- Seals a plastic battery hatch to the plastic underside of a garden robot against IPX6 jets.
- Datum: centre of the bay's mouth, 163.8 x 71.8 mm with 6.9 mm corners.
- The closed gap is 2 mm, set by posts on the hatch, 8 mm across, at x = 0 and ±80, y = −47 and +45.
- The hatch has a lip that enters the mouth, 0.25 mm inside its edge.
- The hatch is only 2.8 mm thick and its screws are 80 mm apart along the long sides and 92 mm across the ends, so the seal may push with no more than about 0.5 N per mm of its run.
- It is opened and closed again when the battery is changed.
- 50,000 needed each year.

The limit on force decides the material. Solid rubber would bow a thin hatch between screws 80 to 92 mm apart. Closed-cell EPDM foam takes about 0.3 N per mm when it is squeezed by a third, and its closed cells don't soak up water.

So I take foam 3 mm thick, which the posts let down to 2 mm. The full millimetre of squeeze also makes up for a hatch or a body that isn't quite flat.

The frame is 176 x 82.5 mm outside, with corners of 8 mm. Its opening matches the mouth, so it slips over the hatch's lip and stays there while the hatch is offered up. The band is 6.1 mm wide on three sides and 4.6 mm along the rear, where the posts stand closer. It passes inside all six posts, so no screw pierces the seal. A flat frame like this is cut from sheet with a steel rule.

The part in build123d (millimetres):

```python
"""Hatch gasket. The centre of the bay's mouth lies at x = 0, y = 74; +y points to the rear."""

import math
from build123d import *

FOAM_T = 3
BAY_Y = (39, 109)
BAY_LEDGE_HALF = 81


def outline(corners, z=0.0, inset=0.0):
    """A closed outline at height z through corners (x, y, radius), counter-clockwise, moved inward by inset."""
    arcs = []
    for before, (x, y, r), after in zip(corners[-1:] + corners[:-1], corners, corners[1:] + corners[:1]):
        at = Vector(x, y, z)
        u, v = (at - Vector(*before[:2], z)).normalized(), (Vector(*after[:2], z) - at).normalized()
        turn = math.atan2(u.cross(v).Z, u.dot(v))
        inward = Vector(-u.Y - v.Y, u.X + v.X).normalized()
        at += inward * (inset / math.cos(turn / 2))
        r = max(r - math.copysign(1, turn) * inset, 0.3)
        leg, rise = r * abs(math.tan(turn / 2)), math.copysign(r / math.cos(turn / 2) - r, turn)
        arcs.append((at - u * leg, at + inward * rise, at + v * leg))
    return Wire([e for a, b in zip(arcs, arcs[1:] + arcs[:1]) for e in (Edge.make_three_point_arc(*a), Edge.make_line(a[2], b[0]))])


def oblong(x0, x1, y0, y1, r):
    return [(x1, y0, r), (x1, y1, r), (x0, y1, r), (x0, y0, r)]


def sheet_piece(corners, thick, holes=(), openings=()):
    """A flat piece: its outline, round holes (x, y, d) and openings."""
    with BuildPart() as flat:
        with BuildSketch():
            add(Face(outline(corners)))
            for x, y, d in holes:
                with Locations((x, y)):
                    Circle(d / 2, mode=Mode.SUBTRACT)
            for opening in openings:
                add(Face(outline(opening)), mode=Mode.SUBTRACT)
        extrude(amount=thick)
    return flat.part


BAY_MOUTH = oblong(-BAY_LEDGE_HALF - 0.9, BAY_LEDGE_HALF + 0.9, BAY_Y[0] - 0.9, BAY_Y[1] + 0.9, 6.9)
HATCH_GASKET = (oblong(-88, 88, 32, 114.5, 8), FOAM_T, (), [BAY_MOUTH])

result = sheet_piece(*HATCH_GASKET)
```
